A rowing machine's fan, 380 mm across, needs a guard over its left half that lets air through but has no slot wider than 8 mm. With the fan's axle and the machine's middle plane as datum, the fan reaches 38 mm to the left and its axle 70 mm. The axle's nuts must be reached through a round opening, which a cap with an 88 mm spigot closes. The other half of the guard meets this one at the middle plane, with 4.2 mm tapping screws coming from it at radius 204 mm, at 95, 185 and 315 degrees, counted from the rear up over the top. Two frame tabs, inner faces 52.5 mm out, offer the same screws at (76, 180) and (-42, -189), x to the rear and z up. A frame tube, 50 mm deep and from 55 to 80 mm out, passes behind: it rises rearward at 42 degrees, then turns forward through 90 degrees on a 75 mm radius, its corner at (209, 83). Behind the tube, the drum of the rower's strap has a cover of its own, which reaches 98.5 mm below the fan's axle. Make 20,000 a year, for indoor use.

A large, light shell with many slots is a job for injection moulding. HIPS suits it: it is cheap, tough enough for knocks, and shrinks little over 445 mm. Walls are 2.5 mm with 1 degree of draft.

The shell is a shallow dish. Its side stands 52 mm out and leaves 11.5 mm to the fan; a hood rises to 74 mm over the axle's end. The 88 mm opening is in the hood's face.

Air passes through rings of radial slots, 6 mm wide on the side and 5 mm near the rim and the hub. All are cut along the mould's pull, so they shut off on the core without slides. Slots are left out near the screw bosses.

Three bosses at the rim reach the middle plane and take the joining screws. Two more end at the tabs' faces. The rear edge follows the frame tube just under 1 mm away.

CAD program (FreeCAD, mm):

```python
"""Left cage. The fan's axle is the z axis, and z = 0 the middle plane: x runs to the rear, y up and z out to the left."""

import FreeCAD as App
import Part
from FreeCAD import Vector
from math import atan2, cos, dist, radians, sin, tan

WALL, DRAFT = 2.5, 1  # mouldings
PILOT = 3.3
LOOP_DEEP = 50
LOOP_WIDE = 25
LOOP_Y = 67.5
LOOP_BEND = 75
LOOP_LEAN = 42
LOOP_AT = (159, 139)
INSIDE = LOOP_Y - LOOP_WIDE / 2
TAB_T = 2.5
TAB_HOLE = 34
TAB_UP, TAB_DOWN = 86, -369  # along the frame tube's upper and lower straights
CAGE_R, CAGE_FLAT, CAGE_KNEE = 222.5, (173, 52), (207.5, 38)
SLOTS = [(113, 164, 6, 36), (176, 199, 6, 36), (209, 217, 5, 72), (99, 104, 5, 20)]  # from, to, width, count
CAGE_BOSSES, CAGE_BOSS_R = (95, 185, 315), 204
HOOD_R, HOOD_SHOULDER, HOOD_SIDE, HOOD_LONG = 98.5, (96, 58), (80, 74), 283
DISC_HOLE = 44
BRIDGE_TO = 24


def on_slope(up, off):
    """A place up the frame tube's upper straight and square to it, from the end of the bend, as (x, y) from the fan's axle."""
    lean = radians(LOOP_LEAN)
    return LOOP_AT[0] - up * sin(lean) + off * cos(lean), LOOP_AT[1] + up * cos(lean) + off * sin(lean)


TAB_SCREWS = [on_slope(TAB_UP, -TAB_HOLE), on_slope(-LOOP_BEND - TAB_HOLE, TAB_DOWN)]


def outline(corners):
    """A polygon; a third number rounds that corner."""
    points = [Vector(c[0], c[1], 0) for c in corners]
    turns = []
    for i, (x, y, *r) in enumerate(corners):
        corner = points[i]
        if r:
            back = (points[i - 1] - corner).normalize()
            ahead = (points[(i + 1) % len(points)] - corner).normalize()
            half = back.getAngle(ahead) / 2
            reach = r[0] / tan(half)
            middle = corner + (back + ahead).normalize() * (r[0] / sin(half) - r[0])
            turns.append((corner + back * reach, middle, corner + ahead * reach))
        else:
            turns.append((corner,))
    edges = []
    for turn, following in zip(turns, turns[1:] + turns[:1]):
        if len(turn) == 3:
            edges.append(Part.Arc(*turn).toShape())
        edges.append(Part.makeLine(turn[-1], following[0]))
    return Part.Wire(edges)


def prism(corners, start, long):
    """An outline carried along Z; it narrows by the draft."""
    wide = outline(corners)
    narrow = wide.makeOffset2D(-abs(long) * tan(radians(DRAFT)), join=2).Wires[0]
    return Part.makeLoft([
        wide.translated(Vector(0, 0, start)),
        narrow.translated(Vector(0, 0, start + long)),
    ], True)


def peg(d, start, end, draft=DRAFT):
    """A drafted boss or core pin, d across at its end."""
    long = abs(end - start)
    return Part.makeCone(d / 2 + long * tan(radians(draft)), d / 2, long, Vector(0, 0, start), Vector(0, 0, end - start))


def placed(shape, places):
    """Copies of a shape at several places."""
    return [shape.translated(Vector(x, y, 0)) for x, y in places]


def hood(wall=0):
    """The long hood from the fan's hub to the drum, or the room in it."""
    profile = [(0, 0), (HOOD_R - wall, 0), (HOOD_SHOULDER[0] - wall, HOOD_SHOULDER[1] - 0.4 * wall), (HOOD_SIDE[0] - 0.4 * wall, HOOD_SIDE[1] - wall), (0, HOOD_SIDE[1] - wall)]
    section = [*profile[1:-1], *[(-r, z) for r, z in profile[-2:0:-1]]]
    points = [Vector(0, y, z) for y, z in section]
    body = Part.Face(Part.makePolygon(points + points[:1])).extrude(Vector(HOOD_LONG, 0, 0))
    ends = []
    for x, way in ((0, 1), (HOOD_LONG, -1)):
        points = [Vector(x, way * r, z) for r, z in profile]
        face = Part.Face(Part.makePolygon(points + points[:1]))
        ends.append(face.revolve(Vector(x, 0, 0), Vector(0, 0, 1), 180))
    return body.fuse(ends).removeSplitter()


def cage_body(wall=0):
    flat, knee = (CAGE_FLAT[0], CAGE_FLAT[1] - wall), (CAGE_KNEE[0] - 0.88 * wall, CAGE_KNEE[1] - 0.55 * wall)
    rim = [(CAGE_R - wall - 0.4, 0)] if wall else [(CAGE_R - 1.5, 3), (CAGE_R - 0.1, 3), (CAGE_R, 0)]
    lines = Part.makePolygon([Vector(r, 0, z) for r, z in [knee, *rim, (0, 0), (0, flat[1]), flat]])
    # the shoulder's arc runs on from the flat
    out, down = knee[0] - flat[0], flat[1] - knee[1]
    bend = (out**2 + down**2) / (2 * down)
    half = atan2(down, out)
    middle = Vector(flat[0] + bend * sin(half), 0, flat[1] - bend * (1 - cos(half)))
    arc = Part.Arc(Vector(flat[0], 0, flat[1]), middle, Vector(knee[0], 0, knee[1])).toShape()
    face = Part.Face(Part.Wire([*lines.Edges, arc]))
    return face.revolve(Vector(0, 0, 0), Vector(0, 0, 1), 360).fuse(hood(wall)).removeSplitter()


def polar(r, angle):
    return r * cos(radians(angle)), r * sin(radians(angle))


def cage_shell():
    edge, low, top = LOOP_DEEP / 2 + 1, -HOOD_R - 2, HOOD_SIDE[1] + 1
    corner = on_slope(edge - LOOP_BEND, -edge)
    clear = [(400, low), (corner[0] - (corner[1] - low) / tan(radians(LOOP_LEAN)), low, 2), (*corner, LOOP_BEND - edge), (*on_slope(BRIDGE_TO + 5, -edge), 2), on_slope(BRIDGE_TO + 5, 90), (400, 150)]
    bosses = [polar(CAGE_BOSS_R, a) for a in CAGE_BOSSES] + TAB_SCREWS
    body = cage_body().fuse(placed(peg(9, CAGE_KNEE[1], INSIDE - TAB_T), TAB_SCREWS))
    body = body.cut(placed(peg(PILOT - 0.1, INSIDE, CAGE_KNEE[1], 0.5), TAB_SCREWS))
    body = body.cut(cage_body(WALL))
    body = body.cut(prism(clear, top, -top - 1))  # room for the frame tube and the drum
    body = body.cut(Part.makeCylinder(DISC_HOLE, top))
    slots = []
    for start, end, wide, count in SLOTS:
        high = CAGE_KNEE[1] + 1 if start > CAGE_KNEE[0] else CAGE_FLAT[1] + 1
        for angle in [(90 + 360 * k / count) % 360 for k in range(count)]:
            x, y = polar(1, angle)
            first = max(start, (HOOD_R + 8) / max(abs(y), 0.1)) if x > 0.01 else start  # they stop short of the hood
            near = min(dist(polar(r, angle), boss) for r in (first, end) for boss in bosses)
            if end - first > 4 and near > 11 and not (angle < 55 and end > CAGE_FLAT[0]):
                corners = [(first, -wide / 2), (end, -wide / 2), (end, wide / 2), (first, wide / 2)]
                slots.append(prism(corners, high, 4 - high).rotated(Vector(0, 0, 0), Vector(0, 0, 1), angle))
    return body.cut(slots)


boss_places = [polar(CAGE_BOSS_R, a) for a in CAGE_BOSSES]
boss = peg(8.4, 50, 0, 0.5)
holes = placed(peg(PILOT - 0.4, 0, 37, 0.5), boss_places)

# three screws join the halves
room = cage_body(WALL / 2)
bosses = [room.common(b) for b in placed(boss, boss_places)]

result = cage_shell().fuse(bosses).cut(holes).removeSplitter()
Part.show(result)
```
